The thumb of a robot hand starts with this bone, which turns between two cheeks 5.4 apart on a 3.96 mm bush and carries the next joint, on an equal bush, 27 ahead. A pushrod's M2 ball stud drives it from a point 10 from the base pivot, 76 degrees below the line between the pivots, with up to 25 N. Two more 3.96 mm bushes lie in the bone's plane. One is fixed between the cheeks, 11 from the base pivot and 40 degrees above the bone when the thumb is open. The other sits on the next joint's plates, 11 from the front pivot, and swings back under the bone until, at the full 60 degrees of bend, its centre is 6.1 below the line between the pivots. The thumb's tip reaches at most 61 ahead of the base pivot, where it is 51 below it, and may be knocked sideways with 10 N by a visitor; a shell is bonded to the bone's back. Indoor use, one a year.

The knock decides it: it bends the root with 10 x 61 = 610 N mm and twists it with 510. With a 13 mm root eye, a 4 mm bore and 5 mm of thickness, W is 9 x 25 / 6 = 37.5 mm³, which gives 16 MPa of bending; the twist adds some 10 MPa of shear. The front eye has more to bear: 10 mm less the bore leaves 6, so W is 6 x 25 / 6 = 25 mm³ and the knock's 10 x 34 = 340 N mm gives 14 MPa, while the same twist puts some 24 MPa of shear on the two 3 x 5 strips beside the bore. Together that is like 44 MPa of plain tension. With the thumb half bent it is worse: the tip then hangs straight below the front pivot, 61 from it, so the knock no longer bends this eye but twists it with 10 x 61 = 610 N mm. That makes some 29 MPa of shear, like 50 MPa of plain tension, and it holds. Polycarbonate yields at about 60 MPa and bends rather than snaps. The 5 mm also leaves 0.2 mm a side between the cheeks.

Ahead of the root, the bone is a plain bar from 3.8 below to 5 above the pivots, with a straight back for the shell. It can't be deeper: with the thumb open, the cheeks' second bush clears the back by only 0.09 mm, so that edge may come out up to 0.1 mm low but not high; with the thumb bent, the other bush passes 0.3 mm under the bar. The rod's lug is joined to the bar by a solid web that reaches 11 mm forward, so the rod's push doesn't work on a narrow neck.

It is milled from sheet with a 2 mm cutter, since a laser chars polycarbonate of this thickness; the 1 mm radius left in the inner corners does no harm. The two pivot holes are drilled and reamed to 4 in the same clamping, since a milled hole isn't round enough to run on; the stud's hole is 2.2.

CAD program (build123d, mm):

```python
"""Thumb proximal link."""

import math
from build123d import *

M2_HOLE = 2.2
SIDE_R = 3
EYE_R = 3.6
WAIST = 3.8
LINK_T = 5
ROOT_R = 6.5
PIVOT_D = 4
THUMB_PROXIMAL_L = 27
THUMB_ROD_PIN = (10, -76)
THUMB_LINK_R = 5


def polar(radius, angle, about=(0, 0)):
    return about[0] + radius * math.cos(math.radians(angle)), about[1] + radius * math.sin(math.radians(angle))


def heading(a, b):
    return math.degrees(math.atan2(b[1] - a[1], b[0] - a[0]))


def outline(points, radius=0):
    """A polygon with rounded corners."""
    turning = sum(a[0] * b[1] - b[0] * a[1] for a, b in zip(points, [*points[1:], points[0]]))
    with BuildSketch() as shape:
        Polygon(*(points if turning > 0 else reversed(points)), align=None)
        if radius:
            fillet(shape.vertices(), radius)
    return shape.sketch


def bar(points, radius):
    """Adds a round-ended bar along the points to the sketch."""
    for a, b in zip(points, points[1:]):
        with Locations(Location(((a[0] + b[0]) / 2, (a[1] + b[1]) / 2), heading(a, b))):
            SlotCenterToCenter(math.dist(a, b), 2 * radius)


def discs(points, diameter, mode=Mode.ADD):
    with Locations(*points):
        Circle(diameter / 2, mode=mode)


def holes(points, diameter):
    discs(points, diameter, Mode.SUBTRACT)


joint, lug = (THUMB_PROXIMAL_L, 0), polar(*THUMB_ROD_PIN)
with BuildPart() as link:
    with BuildSketch():
        add(outline([(0, -WAIST), (THUMB_PROXIMAL_L, -WAIST), (THUMB_PROXIMAL_L, THUMB_LINK_R), (0, THUMB_LINK_R)]))
        Circle(ROOT_R)
        discs([joint], 2 * THUMB_LINK_R)
        bar([(0, 0), lug], EYE_R)
        bar([lug, (11, 0)], SIDE_R)
        add(outline([(0, 0), lug, (11, 0)]))
        holes([(0, 0), joint], PIVOT_D)
        holes([lug], M2_HOLE)
    extrude(amount=LINK_T)

result = link.part
```
